At each end of a four-wheeled cart, one plate holds the outer ends of the left and right suspension pins. From the middle of the cart, on the pins' common height, the 10 mm pins lie 122 mm to either side. Two 20 mm square frame tubes end against its inner face at 97 mm to either side, and at the rear two upright 4 mm tow lugs butt on its outer face at the same places. The pins slide through, so they don't push along their axes, but when the loaded cart lands on both wheels each pulls outward with 2.3 kN. A bush flange of 18 mm turns close to the inner face round each pin. Keep within 20 mm below the pins for ground clearance. Yearly need: 300, for use in mud.

Both pins pull outward at once, so the best answer is a single plate that ties them together; two separate ears would pass the pull into the frame tubes as bending. I cut it flat on the laser from 5 mm S355.

The ends are 26 mm high with a 13 mm radius round each pin. That covers the 18 mm bush flange, leaves 8 mm of steel round the hole and stays 13 mm below the pin line. The full height runs in past the frame tubes, to give them a complete weld seat. Between them only the tie is needed, so the plate narrows to 7 mm: 2,300 N over 7 × 5 mm is 66 MPa. Pressure in the hole is 2,300 / (10 × 5) = 46 MPa.

The holes are cut slightly small and reamed to 10 mm in the welded frame, since welding would pull finished holes out of line.

The part in build123d (millimetres):

```python
"""Pivot plate."""

from build123d import *

TUBE = 20
KEEL_Y = 97
PIVOT_Y = 122
PIVOT_PLATE_T, PIVOT_PLATE_R, PIVOT_PLATE_WAIST, PIVOT_PLATE_SLOPE = 5, 13, 7, 10
BUSH_BORE = 10
CUT = Mode.SUBTRACT


def outline(plane, points):
    """A closed outline on a plane."""
    with BuildSketch(plane) as sketch:
        with BuildLine():
            Polyline(*points, close=True)
        make_face()
    return sketch.sketch


def pivot_plate_outline(bore):
    pad = KEEL_Y - TUBE / 2 - 2
    with BuildSketch() as flat:
        SlotCenterToCenter(2 * PIVOT_Y, 2 * PIVOT_PLATE_R)
        for s in (-1, 1):
            add(outline(Plane.XY, [(-pad, s * PIVOT_PLATE_R), (PIVOT_PLATE_SLOPE - pad, s * PIVOT_PLATE_WAIST / 2),
                                   (pad - PIVOT_PLATE_SLOPE, s * PIVOT_PLATE_WAIST / 2), (pad, s * PIVOT_PLATE_R)]), mode=CUT)
        with GridLocations(2 * PIVOT_Y, 0, 2, 1):
            Circle(bore / 2, mode=CUT)
    return flat.sketch


with BuildPart() as plate:
    extrude(pivot_plate_outline(BUSH_BORE), PIVOT_PLATE_T)

result = plate.part
```
